- Insulating body of a one-pole 600 V, 30 A fuse block. Sizes in mm, from its middle and its underside.
- Fuse: 38.1 long, 10.3 diameter, axis 25.7 up. Stop it endways; let fingers reach it.
- Two metal contacts, undersides 15.7 up. Each has a 10.2 square wire seat centred 30.1 out and a 3.5 x 8 hold-down screw 14.3 out.
- Under each wire seat, an M5 nut: flange 10 x 10 x 2.5, shank 8, 7 long overall, loaded to 2.3 N m.
- On each wire seat, a 10 x 10 pressure plate under the M5 screw's head. Beside it stands the contact's upright tab, 6.35 wide, its inner face 5.6 from the middle.
- Rail 35 wide, lips 1 thick. This body grips one edge; a sliding latch grips the other. The latch's wings are 15.9 across, soles 4.2 up, travel 2.2. Its 4 diameter spring bears 26.5 out.
- Alternatively, two M3 panel screws.
- Identical blocks join alongside by hand.
- Live metal to rail: 9.5 through air, 12.7 over surfaces.
- 200,000 a year, in moulds without side cores.

The body must insulate, hold hot metal and grip a rail, all from a mould that only opens and shuts. I choose flame-retardant, glass-filled PBT, which takes up little moisture, and core it from below.

The rail hooks and the latch's ledges, 4.0 mm up, face upward under the deck. Tapered tool blades form them through four windows. The deck stands 12.4 mm above the rail, which keeps the distance through air there.

Nut flanges sit in 10.2 mm square seats, which resist the torque. The holes for nuts and hold-down screws are blind, with 1.4 mm floors. Ribs 0.1 mm beside each wire seat locate the contacts. Fuse stops are 39.3 mm apart at the axis, and both barriers are notched for fingers.

Cheeks 35.4 mm apart take twist on the rail. Dovetail keys 1.2 mm proud fit pockets in the next block. A 1 mm leaf, 9 mm long, locks them; its barb bears 8 mm from the root, and bending 0.54 mm there strains it 1.5 x 0.54 / 8² = 1.3%.

The part in build123d (millimetres):

```python
"""Base."""

from math import radians, tan
from build123d import *

LENGTH, WIDTH, HEIGHT = 81.5, 20, 35
DRAFT, END_DRAFT, SHUT_OFF = 0.5, 1.5, 3
WALL, FLOOR, WEB, BARRIER, EDGE_R = 1.8, 1.4, 1.3, 1.25, 0.3
CORNER_Y, CORNER_Z, CORNER_R = 5, 3.4, 2.5
NOTCH_Z, NOTCH_FOOT, NOTCH_MOUTH, NOTCH_R = 14.5, 10, 15, 4.5
DECK, SHOULDER_Z, SHOULDER_X = 15.7, 18.2, 7
GUIDE_X, GUIDE_Y, GUIDE_T, GUIDE_Z, GUIDE_LEAD = 5.2, 4.3, 1.6, 21, 0.6
ROOF, KEEL_FOOT, KEEL_ROOT, FOOT_IN, FOOT_OUT, FOOT_R = 3.3, 15, 20, 20.6, 30.8, 0.7
ARCH_Y, ARCH_W, ARCH_H, ARCH_R = 35.7, 4.4, 2.2, 0.8
STOP_GAP, STOP_X, STOP_LEG, STOP_T, STOP_TOP, STOP_R = 39.1, 3.6, 3.9, 1.8, 32.5, 0.5  # holder 10x38
WELL_Y, WELL_X, FLARE_Y, FLARE_X, SCALLOP_R, SCALLOP = 9, 3.4, 12, 5.9, 8, 0.6
SLOT_X, SLOT_Y, SLOT_W, SLOT_L = 5.8, 37.5, 3.2, 2.4
DIMPLE_Y, DIMPLE_R, DIMPLE_DEPTH = 37.5, 5, 0.6
KEY_Y, KEY_W, KEY_OUT, KEY_TOP, KEY_ANGLE, KEY_R = 26.6, 4.3, 1.2, 14.2, 30, 0.2
RAMP_W, RAMP_Z, RAMP_H, RAMP_OUT, RELIEF = 8, 7.4, 4, 1, 0.35
KEY_PLAY, RAMP_PLAY = 0.12, 0.3
CHANNEL_X = 6.8
CATCH_X = 8.85
CATCH_T = 1
CATCH_BARB = 0.75
PANEL_HOLE, PANEL_Y = 3.4, 3.5  # for two M3 panel screws
BOSS_Z, CLIP_BOSS, TERMINAL_BOSS, PILOT, NUT_PLAY = 5.9, 7, 11.6, 3, 0.1
RAIL_RECESS, RAIL_SLOT = 35.4, 1.15  # DIN foot for the IEC 60715 rail 35 x 7.5
CHEEK_FOOT, CHEEK_ROOT, CHEEK_LEAD, GUSSET_L = 7.5, 9.7, 0.8, 4.5
HOOK_X, HOOK_REACH, HOOK_TIP = 5.6, 2, 1.8
LEDGE_X, LEDGE_Y, LEDGE_Z, WING_STOP_X = 6.2, 20.5, 4, 6.8
STIRRUP_Y, STIRRUP_L, PEG_T = 41.2, 2, 1.4
LATCH_W = 8
LATCH_END = 44
LATCH_FLOOR = 1
LATCH_PLAY = 0.2
LATCH_TRAVEL = 2.2
SPRING_Y = 18.5
SPRING_D = 4
SPRING_L = 8
CLIP_Y = 14.3
TERMINAL_Y = 30.1
CLIP_HOLE = 3.7
NUT_T = 2.5
NUT_D = 8
PLATE_W = 10
PLATE_R = 0.6
POINT = 0.5
SLOPE, END_SLOPE = tan(radians(DRAFT)), tan(radians(END_DRAFT))
UNDER_DECK = DECK - FLOOR
RAIL_Y, SEAT_Z = RAIL_RECESS / 2, ROOF - RAIL_SLOT
PEG_Y = SPRING_Y + SPRING_L
TONGUE_Y = PEG_Y + PEG_T
WING_Y = LEDGE_Y - LATCH_PLAY
ENDS = SIDES = (-1, 1)
DOWN = (Align.CENTER, Align.CENTER, Align.MAX)


def side(z):
    """x of the outer face at height z."""
    return WIDTH / 2 - z * SLOPE


def inside(z):
    """x of a barrier's inner face at height z."""
    return side(HEIGHT) - BARRIER - (HEIGHT - z) * SLOPE


def end_face(z):
    """y of the end face at height z."""
    return LENGTH / 2 - (z - ROOF) * END_SLOPE


def both_ways(half):
    """An outline from its half on the positive side of the first axis."""
    return [*half, *((-u, v) for u, v in reversed(half))]


def lower_edge():
    """Keel, rail channel and foot, from the middle to one end."""
    return [(KEEL_FOOT / 2, 0), (KEEL_ROOT / 2, ROOF), (FOOT_IN - 0.2, ROOF), (FOOT_IN, 0), (FOOT_OUT, 0), (FOOT_OUT + 0.2, ROOF), (LENGTH / 2, ROOF)]


def well_plan():
    half = both_ways([(inside(DECK), FLARE_Y), (FLARE_X, FLARE_Y), (WELL_X, WELL_Y)])
    return [*half, *((-x, -y) for x, y in half)]


def dovetail(x, y, play=0):
    """Plan of a key that stands on the face at x."""
    sunk, out = 0.4, KEY_OUT + play
    root, tip = (KEY_W / 2 + play + (u - KEY_OUT) * tan(radians(KEY_ANGLE)) for u in (-sunk, out))
    return [(x - sunk, y - root), (x + out, y - tip), (x + out, y + tip), (x - sunk, y + root)]


def hanging(plan, top, bottom, draft=DRAFT):
    """A plan drawn at the top, which narrows downward by the draft."""
    with BuildPart() as body:
        add(plan)
        extrude(amount=top - bottom, taper=draft)
        mirror(about=Plane.XY.offset(top / 2), mode=Mode.REPLACE)
    return body.part


def slab(x0, x1, y0, y1, top, bottom, draft=DRAFT):
    """A hanging rectangle."""
    with BuildSketch() as plan:
        with Locations(((x0 + x1) / 2, (y0 + y1) / 2)):
            Rectangle(x1 - x0, y1 - y0)
    return hanging(plan.sketch, top, bottom, draft)


def shell():
    """The two barriers on their solid plinth."""
    brow = end_face(HEIGHT - CORNER_Z)
    upper_edge = [(brow, HEIGHT - CORNER_Z), (brow - CORNER_Y, HEIGHT), (NOTCH_MOUTH / 2, HEIGHT), (NOTCH_FOOT / 2, NOTCH_Z)]
    with BuildPart() as body:
        with BuildSketch(Plane.YZ) as outline:
            Polygon(*both_ways(lower_edge() + upper_edge), align=None)
            fillet([v for v in outline.vertices() if v.Y > DECK and abs(v.X) > NOTCH_MOUTH], CORNER_R)
            fillet([v for v in outline.vertices() if v.Y > DECK and abs(v.X) < NOTCH_MOUTH], NOTCH_R)
            fillet(outline.vertices().group_by(Axis.Y)[0], FOOT_R)
        extrude(amount=WIDTH, both=True)
        with BuildSketch(Plane.XZ):
            Polygon(*both_ways([(side(z), z) for z in (0, HEIGHT + 1)]), align=None)
            Polygon(*both_ways([(inside(z), z) for z in (DECK, HEIGHT + 1)]), align=None, mode=Mode.SUBTRACT)
        extrude(amount=LENGTH, both=True, mode=Mode.INTERSECT)
        flanks = [f for f in body.faces() if abs(f.normal_at().X) > 0.99]
        fillet([e for f in flanks for e in f.edges() if e.center().Z > DECK + 1], EDGE_R)
    return body.part


def coring():
    """The room under the deck, round the well, the dovetail pockets' backs and the bosses. All bosses end above the arches."""
    with BuildSketch() as bosses:
        SlotCenterToCenter(2 * CLIP_Y, CLIP_BOSS, rotation=90)
        Rectangle(WEB, 2 * TERMINAL_Y)
        with GridLocations(0, 2 * TERMINAL_Y, 1, 2):
            Circle(TERMINAL_BOSS / 2)
    with BuildSketch() as nut_seats:
        with GridLocations(0, 2 * TERMINAL_Y, 1, 2):
            RectangleRounded(PLATE_W + 2 * WEB, PLATE_W + 2 * WEB, PLATE_R + WEB)
    with BuildPart() as room:
        with BuildSketch():
            Rectangle(WIDTH - 2 * WALL, LENGTH - 2 * WALL)
            with BuildSketch(mode=Mode.SUBTRACT):
                Polygon(*well_plan(), align=None)
                offset(amount=WEB, kind=Kind.INTERSECTION)
            with Locations(*[(-WIDTH / 2, end * KEY_Y) for end in ENDS]):
                Rectangle(2 * (KEY_OUT + FLOOR), KEY_W + 2 * FLOOR, mode=Mode.SUBTRACT)
        extrude(amount=UNDER_DECK, taper=DRAFT)
        add([hanging(bosses.sketch, UNDER_DECK, BOSS_Z), hanging(nut_seats.sketch, UNDER_DECK, UNDER_DECK - NUT_T)], mode=Mode.SUBTRACT)
    return room.part


def well():
    """The central well. Its floor follows the keel, and a scallop thins the wall behind the ramp."""
    with BuildSketch() as plan:
        Polygon(*well_plan(), align=None)
    with BuildSketch() as scallop:
        with Locations((inside(DECK) + SCALLOP - SCALLOP_R, 0)):
            Circle(SCALLOP_R)
    with BuildPart() as room:
        add(hanging(plan.sketch, DECK, 0))
        add(hanging(scallop.sketch, DECK, RAMP_Z + FLOOR))
        with BuildSketch(Plane.YZ):
            Polygon(*both_ways([(KEEL_FOOT / 2 - 1, FLOOR), (WELL_Y - 0.5, ROOF + FLOOR), (CLIP_Y, ROOF + FLOOR), (CLIP_Y, HEIGHT)]), align=None)
        extrude(amount=WIDTH, both=True, mode=Mode.INTERSECT)
        with BuildSketch():  # the wall steps in behind the pole catch
            with Locations((-WIDTH / 2, 0)):
                Rectangle(WIDTH - 2 * (CHANNEL_X - FLOOR), NOTCH_FOOT + 2 * FLOOR)
        extrude(amount=NOTCH_Z, taper=DRAFT, mode=Mode.SUBTRACT)
    return room.part


def fuse_stops():
    """Four L-shaped ribs on the barriers."""
    x0, x1, y0, y1 = STOP_X, side(HEIGHT) - 0.5, STOP_GAP / 2, STOP_GAP / 2 + STOP_LEG
    with BuildPart() as stops:  # alike at both ends: with no Class CC rejection key, plain 10 x 38 fuses fit too
        with BuildSketch(Plane.XY.offset(DECK)):
            Polygon((x0, y0), (x0 + STOP_T, y0), (x0 + STOP_T, y1 - STOP_T), (x1, y1 - STOP_T), (x1, y1), (x0, y1), align=None)
        extrude(amount=STOP_TOP - DECK, taper=DRAFT)
        fillet([e for e in stops.edges() if e.length > WIDTH / 2 and e.center().X < SHOULDER_X], STOP_R)
        fillet(stops.edges().group_by(Axis.Z)[-1], EDGE_R)
        mirror(about=Plane.YZ)
        mirror(about=Plane.XZ)
    return stops.part


def plate_guides():
    """Four ribs at each terminal. They locate it, and keep the pressure plate from turning into the tab."""
    with BuildPart() as ribs:
        with BuildSketch(Plane.XY.offset(DECK)):
            with Locations(*[(GUIDE_X, TERMINAL_Y + end * GUIDE_Y) for end in ENDS]):
                Rectangle(WIDTH / 2 - GUIDE_X - 1, GUIDE_T, align=(Align.MIN, Align.CENTER))
        extrude(amount=GUIDE_Z - DECK, taper=DRAFT)
        chamfer(ribs.edges().group_by(Axis.Z)[-1].group_by(Axis.X)[0], GUIDE_LEAD)
        mirror(about=Plane.YZ)
        mirror(about=Plane.XZ)
    return ribs.part


def rail_cheeks():
    """Rigid cheeks at both edges of the rail, which take a tug on a wire and the screwdriver's torque. Those at +y are also the latch's ledges."""
    with BuildPart() as cheeks:
        add(slab(LEDGE_X, WIDTH / 2, RAIL_Y, LEDGE_Y, LEDGE_Z, 0))
        chamfer(cheeks.edges().group_by(Axis.Z)[0].sort_by(Axis.Y)[0], CHEEK_LEAD)
        add(slab(WIDTH / 2 - WALL, WIDTH / 2, LEDGE_Y - 1, FOOT_IN + 1, ROOF, 0))
        face = -RAIL_Y + (UNDER_DECK - SEAT_Z) * SLOPE
        add([slab(HOOK_X, WIDTH / 2, face - WALL, face, UNDER_DECK, 0), slab(HOOK_X, HOOK_X + FLOOR, face - GUSSET_L, face, UNDER_DECK, 0)])
        with BuildSketch(Plane.XZ):
            Polygon(*both_ways([(CHEEK_FOOT, 0), (CHEEK_ROOT, ROOF), (CHEEK_ROOT, UNDER_DECK)]), align=None)
        extrude(amount=LENGTH, both=True, mode=Mode.INTERSECT)
        mirror(about=Plane.YZ)
    return cheeks.part


def wing_stops():
    """Two ribs on the side walls end the latch's travel at its wings, and take the leverage of the screwdriver."""
    face = WING_Y + LATCH_TRAVEL - (UNDER_DECK - BOSS_Z) * SLOPE
    with BuildPart() as ribs:
        add(slab(WING_STOP_X, WIDTH / 2 - WEB, face, face + WALL, UNDER_DECK, ROOF))
        mirror(about=Plane.YZ)
    return ribs.part


def rail_hooks():
    """Two fixed hooks behind the lip at -y. Their seats slope, so that the block can be tilted on."""
    with BuildPart() as hooks:
        with BuildSketch(Plane.YZ.offset(HOOK_X + 0.1)):
            Polygon((-RAIL_Y - 1, 0), (HOOK_REACH - RAIL_Y - 0.5, 0), (HOOK_REACH - RAIL_Y, HOOK_TIP), (-RAIL_Y, SEAT_Z), (-RAIL_Y - 1, SEAT_Z), align=None)
        extrude(amount=WIDTH)
        with BuildSketch(Plane.XZ):
            Polygon((0, 0), (CHEEK_FOOT, 0), (inside(1), 1), (inside(ROOF), ROOF), (0, ROOF), align=None)
        extrude(amount=LENGTH, mode=Mode.INTERSECT)
        mirror(about=Plane.YZ)
    return hooks.part


def windows():
    """Openings in the deck, through which tapered blades of the mould form the hooks' seats and the ledges."""
    with BuildPart() as blades:
        for x, y0, y1, z in ((HOOK_X, -RAIL_Y, HOOK_REACH - RAIL_Y, HOOK_TIP), (LEDGE_X, RAIL_Y, LEDGE_Y, LEDGE_Z)):
            grow = (DECK - z) * tan(radians(SHUT_OFF))
            add(slab(x - grow, WIDTH / 2, y0 - grow, y1 + grow, DECK, z, SHUT_OFF))
        with BuildSketch(Plane.XZ):
            Polygon(*both_ways([(inside(z), z) for z in (0, DECK)]), align=None)
        extrude(amount=LENGTH, both=True, mode=Mode.INTERSECT)
        mirror(about=Plane.YZ)
    return blades.part


def stirrup_gap():
    """The room over the stirrup's bar."""
    return slab(-LATCH_W / 2 - LATCH_PLAY, LATCH_W / 2 + LATCH_PLAY, LENGTH / 2 - WEB, LATCH_END, ROOF, WEB)


def keys():
    """Two dovetail keys and the locking ramp, for the next pole."""
    with BuildPart() as key:
        with BuildSketch():
            Polygon(*dovetail(WIDTH / 2, KEY_Y), align=None)
        extrude(amount=KEY_TOP, taper=DRAFT)
        fillet(key.faces().sort_by(Axis.X)[-1].edges().sort_by(Axis.Z)[1:], KEY_R)
        mirror(about=Plane.XZ)
        with BuildSketch(Plane.XZ):
            Polygon((side(0) - RELIEF, RAMP_Z), (side(RAMP_Z) + RAMP_OUT, RAMP_Z), (side(RAMP_Z + RAMP_H), RAMP_Z + RAMP_H), align=None)
        extrude(amount=RAMP_W / 2, both=True)
    return key.part


def lower_cuts():
    """Dovetail pockets, the relief under the ramp, and the arches and the gate at the latch's end."""
    with BuildPart() as cuts:
        with BuildSketch(Plane.XZ):
            Polygon(*both_ways([(LATCH_W / 2 + LATCH_PLAY + 0.1, 0), (LATCH_W / 2 + LATCH_PLAY, BOSS_Z + LATCH_PLAY)]), align=None)
        extrude(amount=-LENGTH)
        with BuildSketch(Plane.YZ):
            Polygon((ARCH_Y, 0), (STIRRUP_Y, 0), (STIRRUP_Y, WEB), (LENGTH / 2 - 0.1, BOSS_Z + 1), (ARCH_Y + 1, BOSS_Z + 1), align=None)
        extrude(amount=WIDTH, both=True, mode=Mode.INTERSECT)
        with BuildSketch():
            for end in ENDS:
                Polygon(*dovetail(-WIDTH / 2, end * KEY_Y, KEY_PLAY), align=None)
        extrude(amount=KEY_TOP, taper=DRAFT)
        with BuildSketch(Plane.XZ):
            x = WIDTH / 2 - RELIEF
            Polygon((x - RELIEF, 0), (x + 2 * RAMP_OUT, 0), (x + 2 * RAMP_OUT, RAMP_Z), (x + RAMP_Z * SLOPE, RAMP_Z), (x, FLOOR), align=None)
        extrude(amount=RAMP_W / 2, both=True)
        with BuildSketch(Plane.YZ):
            with Locations((ARCH_Y, ROOF)):
                RectangleRounded(ARCH_W, 2 * ARCH_H, ARCH_R)
        extrude(amount=WIDTH, both=True)
    return cuts.part


with BuildPart() as base:
    add(shell())
    add([coring(), well()], mode=Mode.SUBTRACT)

    # Fuse stops, blended into the barriers
    add(fuse_stops())
    roots = [e for e in base.edges() if e.length > WIDTH / 2 and abs(abs(e.center().Y) - STOP_GAP / 2 - STOP_LEG) < STOP_T + EDGE_R]
    fillet([e for e in roots if abs(e.center().X) > SHOULDER_X and DECK + 1 < e.center().Z < STOP_TOP], STOP_R)

    # Keys, guides, and the shoulders beside the wire entries
    add([keys(), plate_guides()])
    with BuildSketch(Plane.XY.offset(DECK)):
        with GridLocations(2 * SHOULDER_X + WALL, 2 * end_face(DECK) - WEB, 2, 2):
            Rectangle(WALL, WEB)
    extrude(amount=SHOULDER_Z - DECK, taper=END_DRAFT)
    fillet([e for e in base.edges().filter_by(Axis.X).filter_by_position(Axis.Z, DECK, DECK) if abs(e.center().Y) > end_face(HEIGHT) and e.length > SHOULDER_X], EDGE_R)

    # Rail foot, the latch's stops, the peg for its spring, and the stirrup that carries its tail
    stirrup_x = LATCH_W / 2 + WALL
    add([rail_cheeks(), wing_stops(), slab(-stirrup_x, stirrup_x, LENGTH / 2 - WALL, STIRRUP_Y + STIRRUP_L, ROOF, 0) - stirrup_gap(),
         slab(-SPRING_D / 2, SPRING_D / 2, PEG_Y, TONGUE_Y, BOSS_Z, LATCH_FLOOR + EDGE_R)])
    add([windows(), lower_cuts()], mode=Mode.SUBTRACT)
    add(rail_hooks())

    # The next pole's ramp runs in a channel and bends a leaf aside, whose barb locks under it; a blade frees it from below
    add(slab(-WIDTH, -CHANNEL_X, -NOTCH_FOOT / 2, NOTCH_FOOT / 2, NOTCH_Z, 0), mode=Mode.SUBTRACT)
    with BuildSketch():
        root, tip = -NOTCH_FOOT / 2 - 1, RAMP_W / 2
        Polygon((CATCH_T - CATCH_X, root), (CATCH_T - CATCH_X, tip), (-CATCH_X - CATCH_BARB, tip), (-CATCH_X - CATCH_BARB, tip - 1), (-CATCH_X, 0), (-CATCH_X, root), align=None)
    extrude(amount=RAMP_Z - RAMP_PLAY, taper=DRAFT)

    # Blind holes for the clip screws and the nuts, square seats for the nuts' flanges, and the panel holes
    deep, seat = DECK - BOSS_Z - FLOOR, PLATE_W + 2 * NUT_PLAY
    for y, hole in ((CLIP_Y, PILOT), (TERMINAL_Y, NUT_D)):
        with Locations(*[(0, end * y, DECK) for end in ENDS]):
            Cone(hole / 2 - (deep - NUT_T) * SLOPE, hole / 2 + NUT_T * SLOPE, deep, align=DOWN, mode=Mode.SUBTRACT)
    with Locations(*[(0, end * CLIP_Y, DECK) for end in ENDS]):
        Cone(PILOT / 2, CLIP_HOLE / 2, POINT, align=DOWN, mode=Mode.SUBTRACT)
    with BuildSketch(mode=Mode.PRIVATE) as seats:
        with GridLocations(0, 2 * TERMINAL_Y, 1, 2):
            RectangleRounded(seat, seat, PLATE_R)
    add(hanging(seats.sketch, DECK, DECK - NUT_T), mode=Mode.SUBTRACT)
    with GridLocations(0, 2 * PANEL_Y, 1, 2):
        Cylinder(PANEL_HOLE / 2, 2 * ROOF, mode=Mode.SUBTRACT)

    # Two slots and a dimple in the deck at each wire entry
    with BuildSketch(Plane.XY.offset(DECK)):
        with GridLocations(2 * SLOT_X, 2 * SLOT_Y, 2, 2):
            RectangleRounded(SLOT_W, SLOT_L, EDGE_R)
    extrude(amount=-FLOOR, mode=Mode.SUBTRACT)
    with Locations(*[(0, end * DIMPLE_Y, DECK - DIMPLE_DEPTH + DIMPLE_R) for end in ENDS]):
        Sphere(DIMPLE_R, mode=Mode.SUBTRACT)

result = base.part
```
